A robot's shoulder bracket is hollow, with cables inside. This part shuts it and carries a camera box on its outside.

Positions are x/z in mm from the shoulder axis, x forward.

- Bracket: its face is 90 wide, with a half-round top of radius 45, and stands on a flange whose top is at z −44. M3 threads, 6 deep, at ±16/35 and ±37/−37.
- Camera box: 0.3 kg, 71 deep outward. Its four M4 threads lie at −8 and 30 along the box, counted from 0/−3, and 17 above and below that point. The box points 5 degrees nose-down.
- Camera lead: a grommet for a 10 mm hole, at 5/−5 in the box's own tilted directions, counted from 0/−3 too.
- The box must come off together with this part, as its screws can't be reached from outside.
- IP65. 60 a year.

Everything here is flat, so I laser-cut it from 3 mm 6061-T6 and countersink it afterwards. The load is small: 0.3 kg about 36 mm out gives 0.1 N m.

The order of assembly decides the screws. The camera box goes on first, by four M4 whose heads lie on the bracket's side. Their countersinks are 2.2 mm deep, which 3 mm of sheet can take. Then four M3 from outside hold the cover, and all of them lie clear of the box. Both kinds are flush, so that box and bracket seat flat on sealant.

The outline follows the bracket's face and stops at z −43.5, half a millimetre above the flange. The M4 holes and the 10 mm lead hole are turned by 5 degrees about 0/−3, so the sheet itself sets the camera's tilt and no wedge is needed.

The model, in CadQuery:

```python
"""Bracket cover, drawn lying flat: x is forward, y is the brief's z, and z points outward from the bracket's face at 0. The origin is on the shoulder axis."""

import math
import cadquery as cq

NOSE_UP = 5
SHOULDER_Z = 230
TURRET_PLATE_Z = (165, 177)
BRACKET_R = 45
BRACKET_FLANGE_T = 9
BRACKET_COVER_T, BRACKET_COVER_SCREWS = 3, [(-16, 35), (16, 35), (-37, -37), (37, -37)]
CAMERA_BOX_SCREWS = [(x, z) for x in (-8, 30) for z in (-17, 17)]
CAMERA_BOX_LEAD = (5, -5)
SCREW = {2.5: (0.45, 2.9, 4.5, 2.5, 2), 3: (0.5, 3.4, 5.5, 3, 2.5), 4: (0.7, 4.5, 7, 4, 3), 5: (0.8, 5.5, 8.5, 5, 4), 6: (1, 6.6, 10, 6, 5), 8: (1.25, 9, 13, 8, 6)}


def polar(r, angle, centre=(0, 0)):
    return centre[0] + r * math.cos(math.radians(angle)), centre[1] + r * math.sin(math.radians(angle))


def shifted(points, centre, turn=0):
    return [polar(math.hypot(*p), math.degrees(math.atan2(p[1], p[0])) + turn, centre) for p in points]


def countersunk(m):
    """Hole diameter, countersink diameter and angle for a screw."""
    return SCREW[m][1], 2.24 * m, 90


BRACKET_FLANGE_Z = (TURRET_PLATE_Z[1] - SHOULDER_Z, TURRET_PLATE_Z[1] - SHOULDER_Z + BRACKET_FLANGE_T)


def bracket_face(low):
    return (
        cq.Workplane("XY")
        .moveTo(-BRACKET_R, low)
        .lineTo(BRACKET_R, low)
        .lineTo(BRACKET_R, 0)
        .threePointArc((0, BRACKET_R), (-BRACKET_R, 0))
        .close()
    )


level = lambda points: shifted(points, (0, -3), -NOSE_UP)

cover = bracket_face(BRACKET_FLANGE_Z[1] + 0.5).extrude(BRACKET_COVER_T)
cover = (
    cover.faces(">Z").workplane(origin=(0, 0, 0))
    .pushPoints(BRACKET_COVER_SCREWS)
    .cskHole(*countersunk(3))
)
# seen from below, y runs the other way
cover = (
    cover.faces("<Z").workplane(origin=(0, 0, 0))
    .pushPoints([(x, -y) for x, y in level(CAMERA_BOX_SCREWS)])
    .cskHole(*countersunk(4))
)
cover = (
    cover.faces(">Z").workplane(origin=(0, 0, 0))
    .pushPoints(level([CAMERA_BOX_LEAD]))
    .hole(10)
)

result = cover
```
